At each end of a servo motor's rotor we need metal that can be drilled away to balance it for 6,000 rpm, up to 40 g mm an end; that makes 3,000 pieces a year. The piece sits on a shaft of 29.95 ±0.0065 mm and must stay tight at 120 C. One face lies against the rotor core, where magnets of alternate polarity end between 48 and 54 mm diameter, the stator's bore outside is 56 mm, and at the drive end a collar on the shaft stands 6 mm from the core.

Magnets of opposite polarity end right beside this ring, and steel would short their flux from one to the next. Brass doesn't, it is heavy, and it drills cleanly. The rings are turned from tube, which wastes less than bar.

The ring is 6 mm thick, to fill the space between core and collar, and at 53 mm outside it has room for holes well out from the axis. A 6 mm hole 4 mm deep at 21 mm radius removes about 20 g mm, so three side by side correct more than 40. The ring also covers most of the magnets' ends, and it clears the stator by 1.5 mm.

The bore is 29.9 mm JS7, a press fit of 0.05 mm. Brass grows more than steel and loses 0.024 mm of that by 120 C. The loosest pair starts with 0.033 mm, so it still grips. All edges have a 0.5 mm chamfer, which also leads the ring onto the shaft.

The model, in build123d:

```python
"""Balance ring."""

from build123d import *

LEAD_IN = 0.5
CORE_BORE = 30
CORE_PLAY = 0.05  # filled with retaining compound
RING_D, RING_T = 53, 6
RING_FIT = 0.05


def section(points, rounded=(), radius=0):
    """Half the section of a round body, from (radius, z) points; the corners whose numbers are listed are rounded."""
    with BuildSketch(Plane.XZ) as half:
        with BuildLine():
            Polyline(*points, close=True)
        make_face()
        if rounded:
            fillet([half.vertices().sort_by_distance((*points[k], 0))[0] for k in rounded], radius)
    return half.sketch


def ring(bore, outside, start, end):
    return section([(bore / 2, start), (outside / 2, start), (outside / 2, end), (bore / 2, end)])


RING_BORE = CORE_BORE - CORE_PLAY - RING_FIT

with BuildPart() as disc:
    revolve(ring(RING_BORE, RING_D, 0, RING_T), Axis.Z)
    chamfer(disc.edges().filter_by(GeomType.CIRCLE), LEAD_IN)

result = disc.part
```
